- Single step up to a platform 440 mm above the floor.
- Datum: the platform's front edge and one end of it.
- Two hanger plates, each 8 mm thick, carry the step. They are 40 mm and 500 mm in from that end. Their top edges are level, 221 mm above the floor, and reach from 12 mm behind the front edge to 280 mm ahead of it.
- The platform's own skirt ends 310 mm above the floor.
- A safety scanner looks out underneath: keep everything above 160 mm.
- Load: a person with tools, 1,500 N.
- Oil mist and chips about. Three a year.

The tread is one sheet of 4 mm S235, laser-cut and braked, welded on the hangers. Its top is 225 mm up, close to halfway. It is 540 mm wide and 308 mm deep, and its rear edge slips 8 mm under the platform, so no gap shows from above. Oil mist would make smooth sheet slippery, so the whole top, 540 × 308 mm, gets a gritted, oil-proof epoxy coating. That goes on after welding, whose heat would burn it, and is renewed where shoes wear it smooth.

Skirts 35 mm deep stiffen the front and both ends and stop 190 mm above the floor, clear of the scanner. The back has none, because it would cut through the hangers. Between them a 30 × 5 mm flat of S235, 450 mm long, stands on edge under the rear edge instead. It is welded to the tread first, goes in between the hangers with 1 mm to spare at each end, and is then welded to both. It stops 191 mm above the floor.

Between the hangers 1,500 N gives 1,500 × 452/4 = 170 N m. Tread and front skirt together have about 1,470 mm³, so 115 MPa if the full depth shares the load. A heel right at the rear edge is why the flat is there. Plain tread would be too weak: even if 200 mm of it shares the load, it has only 200 × 4²/6 = 533 mm³, so about 320 MPa, and S235 yields at 235. With 100 mm of tread the flat has about 1,580 mm³, so 107 MPa. How much of the tread really shares the load is an estimate, so that place still needs a load test.

The model, in build123d:

```python
"""Step. The origin lies on the floor, 600 mm behind the platform's front edge and 760 mm in from the datum end.
x runs toward that end, -y ahead of the platform, z up."""

from functools import cache
from build123d import *

PLATFORM_T = 4
SHORT_DECK = (760, -600, 570)
STEP_X = 220
STEP_Y = -900
STEP_Z = 225
REAR_FLAT = (450, 5, 30)  # between the hangers: length, thickness, height


def front(y=0):
    """Sketch plane (x, z), facing -y."""
    return Plane.XZ.offset(-y)


def side(x=0):
    """Sketch plane (y, z), facing +x."""
    return Plane.YZ.offset(x)


def shifted(points, by):
    """An open polyline moved to its left."""
    ways = [(Vector(*b) - Vector(*a)).normalized() for a, b in zip(points, points[1:])]
    lefts = [Vector(-w.Y, w.X) for w in (ways[0], *ways, ways[-1])]
    moved = [Vector(*p) + (a + b) * (by / (1 + a.dot(b))) for p, a, b in zip(points, lefts, lefts[1:])]
    return [(p.X, p.Y) for p in moved]


def folded(plane, points, thickness, radius):
    """Section of a braked sheet: one face follows the points, the metal lies on their left."""
    inner = shifted(points, thickness)
    with BuildSketch(plane) as sketch:
        Polygon(*points, *reversed(inner), align=None)
        for a, b, c, twin in zip(points, points[1:], points[2:], inner[1:]):
            turns_left = (b[0] - a[0]) * (c[1] - b[1]) > (b[1] - a[1]) * (c[0] - b[0])
            for corner, outside in ((b, turns_left), (twin, not turns_left)):
                fillet(sketch.vertices().sort_by_distance((*corner, 0))[0], radius + thickness * outside)
    return sketch.sketch


def tray(x0, x1, y0, y1, top, skirt, thickness, edges="LRFB"):
    """A braked deck with skirts turned down on the left, right, front and back edges named."""
    gap, low = 2.5 * thickness + 1, top - skirt
    across = [(x1, low)] * ("R" in edges) + [(x1, top), (x0, top)] + [(x0, low)] * ("L" in edges)
    lengthwise = [(y1, low)] * ("B" in edges) + [(y1, top), (y0, top)] + [(y0, low)] * ("F" in edges)
    left, right, near, far = (gap * (edge in edges) for edge in "LRFB")
    with BuildPart() as deck:
        extrude(folded(front(y1 - far), across, thickness, 1.5 * thickness), y1 - y0 - near - far)
        extrude(folded(side(x0 + left), lengthwise, thickness, 1.5 * thickness), x1 - x0 - left - right)
    return deck.part


@cache
def make_step():
    """A flat on edge stiffens the rear. The whole top gets a gritted, oil-proof coating after welding."""
    rear = SHORT_DECK[1] + 8
    with BuildPart() as step:
        add(tray(STEP_X, SHORT_DECK[0], STEP_Y, rear, STEP_Z, 35, PLATFORM_T, "LRF"))
        with Locations(((STEP_X + SHORT_DECK[0]) / 2, rear, STEP_Z - PLATFORM_T)):
            Box(*REAR_FLAT, align=(Align.CENTER, Align.MAX, Align.MAX))
    return step.part


result = make_step()
```
